- Covers the back of the swinging palm piece that carries a robotic hand's ring finger, and completes the domed back of the hand.
- Datum: wrist bolt on the roll axis; x to the thumb, z to the fingers, y to the back.
- Palm piece: flat back at y 11. Its free edges run through (x, z) −25, 57; −35, 73; −37, 91; −19, 94; −18, 80; −5, 80.
- Hinge: axis through x −29, y −1.5, z 40.3, leaning 40° from z toward +x. The piece swings 30° toward the palm. The fixed covers end above this axis, except at the piece's finger end: there the knuckle cover reaches past the axis, with its edge through (x, z) 1, 76 and −7, 82, 0.3 mm from the piece's end.
- Dome shared with the other covers: at z 68, x −63 to 56 and 11.5 high above y 11; at z 102, x −64 to 44 and 5 high.
- Fixing point: 2.3 mm hole, 10 deep, at x −26, z 72, for a 3 × 12 countersunk screw.
- Load: handling only. It must come off again.
- 20 a year.

Nothing loads this cover, so its shape comes from the dome and the piece beneath. I cut it from the same dome as its neighbours, so the back of the hand reads as one surface, and follow the palm piece's free edges.

On the hinge side it stops 1 mm short of the axis line. The cover lies behind the axis and moves away from the fixed covers as the palm closes, so that gap only opens. At the finger end it slides past the knuckle cover, and the 0.3 mm between them stays as it is.

It is filament-printed in ABS, flat underside down, in 0.15 mm layers that keep the steps on the dome small. A hollow cover would need support inside. At this size I leave it solid in shape and print it with a light 20 per cent fill.

One countersunk screw holds it. Its head sits 5 mm above the underside, in a well, so a 12 mm screw still bites 7 mm into the palm piece. The corners are rounded to 1.4 mm.

With the screw alone, only friction would keep the cover from turning, and a turn of about 1° closes the 0.3 mm to the knuckle cover, so that the two rub. A 2 × 6 dowel at x −32, z 86 therefore locates it. The dowel is glued into a 2.2 mm hole, 3.2 deep, in the underside, and only slips into the palm piece, so the cover still comes off. It can lie 0.1 mm off centre in each hole, 0.2 mm in all. At 15.2 mm from the screw that is a turn of 0.75°, short of the 1° at which the covers rub.

I ask the palm piece's designer for the same hole in its back, 2.2 mm and 3.2 deep at x −32, z 86. Without it the dowel can't go in.

The model, in FreeCAD:

```python
"""Ring cover."""

import FreeCAD as App
import Part
from FreeCAD import Vector

RUN = 0.3  # trims the outline's corner at the hinge's finger end
PUSH = 0.2  # play round the screw's head and the dowel, and at the dowel's end
CLEAR_D = 3.3
SUNK_HEAD_D = 6
RING_ROOT, RING_FAN = (-28.5, 92.5), -7
PALM_HALF = 11
RING_BEND = (-35, 73)
DIAGONAL_AT, DIAGONAL_ANGLE = (-29, -1.5, 40.3), 40
RING_SPAN = (15.6, 46)
LUG_R = 7.3
DOME_ROWS = ((0, -48, 52, 4), (34, -58, 67, 11), (68, -63, 56, 11.5), (102, -64, 44, 5))  # z, x0, x1, height
COVER_SEAT_Y = 16
DOWEL_D, DOWEL_L = 2, 6  # glued into the cover only; half of it stands in the palm piece
DOWEL_AT = (-32, 86)  # x, z
COVER_SCREWS = ((-26, 72),)
ACROSS_PALM = Vector(0, 1, 0)
DIAGONAL = App.Placement(Vector(*DIAGONAL_AT), App.Rotation(Vector(0, 1, 0), DIAGONAL_ANGLE))
ROOT_PLACE = App.Placement(Vector(RING_ROOT[0], 0, RING_ROOT[1]), App.Rotation(Vector(0, 1, 0), RING_FAN))


def countersink(x, y, z, depth, d=CLEAR_D, head=SUNK_HEAD_D):
    r = head / 2 + PUSH
    low = (d - head) / 2
    top = Part.makeCylinder(r, head - PUSH, Vector(x, y + PUSH, z), ACROSS_PALM)
    sink = Part.makeCone(d / 2, r, PUSH - low, Vector(x, y + low, z), ACROSS_PALM)
    shank = Part.makeCylinder(d / 2, depth + low, Vector(x, y - depth, z), ACROSS_PALM)
    return top.multiFuse([sink, shank])


def oval(z, x0, x1, y0, y1, full):
    """Four quarter curves; full is 2 for an ellipse, and more toward a square."""
    handle, middle = (8 * 2 ** (-1 / full) - 4) / 3, Vector((x0 + x1) / 2, (y0 + y1) / 2, z)
    across, deep = Vector((x1 - x0) / 2, 0, 0), Vector(0, (y1 - y0) / 2, 0)
    spokes = [across, deep, across * -1, deep * -1, across]
    edges = []
    for a, b in zip(spokes, spokes[1:]):
        curve = Part.BezierCurve()
        curve.setPoles([middle + a, middle + a + b * handle, middle + b + a * handle, middle + b])
        edges.append(curve.toShape())
    return Part.Wire(edges)


def body(rows, full, ruled=False):
    """A smooth solid along z through rows of z, x0, x1, y0, y1."""
    return Part.makeLoft([oval(*row, full) for row in rows], True, ruled, False, 8)


def diagonal(along, out):
    """x and z of a point along the diagonal bolt, and out from it toward the little finger."""
    point = DIAGONAL.multVec(Vector(-out, 0, along))
    return point.x, point.z


def at_root(across):
    point = ROOT_PLACE.multVec(Vector(across, 0, 0))
    return point.x, point.z


def ring_outline(edge):
    top, corner = at_root(10), diagonal(RING_SPAN[1], LUG_R - RUN)
    return [diagonal(RING_SPAN[0], edge), diagonal(RING_SPAN[1], edge), corner, (top[0] + 1, corner[1]), top,
            at_root(-8.5), RING_BEND, diagonal(RING_SPAN[0], LUG_R)]


def dome():
    return body([(z, x0, x1, PALM_HALF - h - 1, PALM_HALF + h) for z, x0, x1, h in DOME_ROWS], 2)


points = [Vector(x, PALM_HALF, z) for x, z in ring_outline(1)]
plan = Part.Face(Part.makePolygon(points + points[:1])).extrude(Vector(0, 2 * PALM_HALF, 0))
plan = plan.makeFillet(1.4, [e for e in plan.Edges if e.BoundBox.YLength > PALM_HALF])

part = dome().common(plan)
for x, z in COVER_SCREWS:
    part = part.cut(countersink(x, COVER_SEAT_Y, z, PALM_HALF))
dowel = Part.makeCylinder((DOWEL_D + PUSH) / 2, DOWEL_L / 2 + PUSH, Vector(DOWEL_AT[0], PALM_HALF, DOWEL_AT[1]), ACROSS_PALM)
part = part.cut(dowel)  # against turning

result = part
Part.show(result)
```
